Job: seal the chamber of a small vacuum pump while its centre moves 2 mm up and down from mid stroke and rocks 3.4°, at 3,000 rpm. Heights are from the housing's deck.

A plate closes on the deck, and its dished underside leaves a 48 mm chamber above. The roof is 2.55 mm above the deck at the centre and 3.6 mm at 17.5 mm radius, and comes down to the deck at the chamber's edge. The housing's seat is 57 mm across and 1.2 mm deep, with a groove in its outer 3 mm that goes 1.5 mm deeper. Inside the seat is a 46 mm bore with an edge of 1 mm radius.

The rod ends in an aluminium disc, 24 mm across and 2 mm thick, with its top 1.2 mm below the deck at mid stroke. Above is up to 75 kPa of vacuum, below is room air at 5 to 40 °C. The gas is air and water vapour. We use 3,000 a year, plus spares.

Flexing 50 times a second calls for rubber, and NBR suits moist air. It is compression-moulded onto the primed disc, so no screw hole pierces the seal.

The hub is 26 mm across, with 1.5 mm of rubber over the disc and a skirt that wraps 2 mm under its edge. That leaves a web 11 mm wide and 1.5 mm thick. A flat web would stretch on every stroke. This one arches 2 mm toward the vacuum, which makes it about 1 mm longer than its span, while a 2 mm movement needs only 0.2 mm. Moulding it at mid stroke shares the bending between both ends.

The rim is 1.5 mm thick in a 1.2 mm seat, so it is squeezed 20%. At 55 mm across it has room to spread. A bead below it grips the groove's 51 mm inner wall and centres the rim. The mould parts at the rim's outer edge, away from the sealing faces.

The model, in OpenSCAD:

```openscad
// Diaphragm. 70 Shore A, moulded at mid stroke round its insert. The web arches toward the vacuum and rolls 2 each way; it thickens into the hub without a notch.
// z = 0 is the deck. It is drawn as moulded: fitted, the rim is squeezed and the hub rocks with the rod.

$fn = 144;

INSERT_D = 24;
INSERT_T = 2;
CHAMBER_D = 48;
HUB_D = 26;
MEMBRANE = 1.5;
SQUEEZE = 0.3;
ARCH_H = 2;
ARCH_ROOT = 3;
SEAT_D = 57;
GROOVE_W = 3;
GROOVE_H = 1.5;
ARC_STEPS = 24;

hub = HUB_D / 2;
clamp = CHAMBER_D / 2;
rim = SEAT_D / 2 - 1;
seat = SQUEEZE - MEMBRANE;
slope = 2 * atan(2 * ARCH_H / (clamp - hub));
root = ARCH_ROOT - MEMBRANE / 2;
lip = INSERT_D / 2 - INSERT_T;
skirt = seat - INSERT_T - MEMBRANE;
bead = SEAT_D / 2 - GROOVE_W - 0.05;

// The arch is tangent to the root arcs at both ends.
arch_r = (clamp - hub) / 2 / sin(slope) - root;
arch_center = [(hub + clamp) / 2, SQUEEZE + ARCH_H - arch_r];
under_r = arch_r - MEMBRANE;

// Points of an arc from angle a0 towards a1, without the end point.
function arc(center, r, a0, a1) = [
    for (i = [0 : ARC_STEPS - 1])
        let (a = a0 + (a1 - a0) * i / ARC_STEPS)
        center + r * [cos(a), sin(a)]
];

module profile() {
    polygon(concat(
        // top of the web
        arc([hub, SQUEEZE + root], root, -90, -90 + slope),
        arc(arch_center, arch_r, 90 + slope, 90 - slope),
        arc([clamp, SQUEEZE + root], root, -90 - slope, -90),
        // rim, with its bead: grips the groove's inner wall and centres the rim
        [
            [clamp, SQUEEZE],
            [rim, SQUEEZE],
            [rim, seat - GROOVE_H],
            [bead, seat - GROOVE_H],
            [bead, seat]
        ],
        // underside of the web
        arc([clamp, SQUEEZE + root], root + MEMBRANE, -90, -90 - slope),
        arc(arch_center, under_r, 90 - slope, 180),
        // hub; its skirt wraps under the insert's edge
        [
            arch_center - [under_r, 0],
            [arch_center[0] - under_r, skirt],
            [lip, skirt],
            [lip, seat - INSERT_T],
            [INSERT_D / 2, seat - INSERT_T],
            [INSERT_D / 2, seat],
            [0, seat],
            [0, SQUEEZE]
        ]
    ));
}

module diaphragm() {
    rotate_extrude() profile();
}

diaphragm();
```
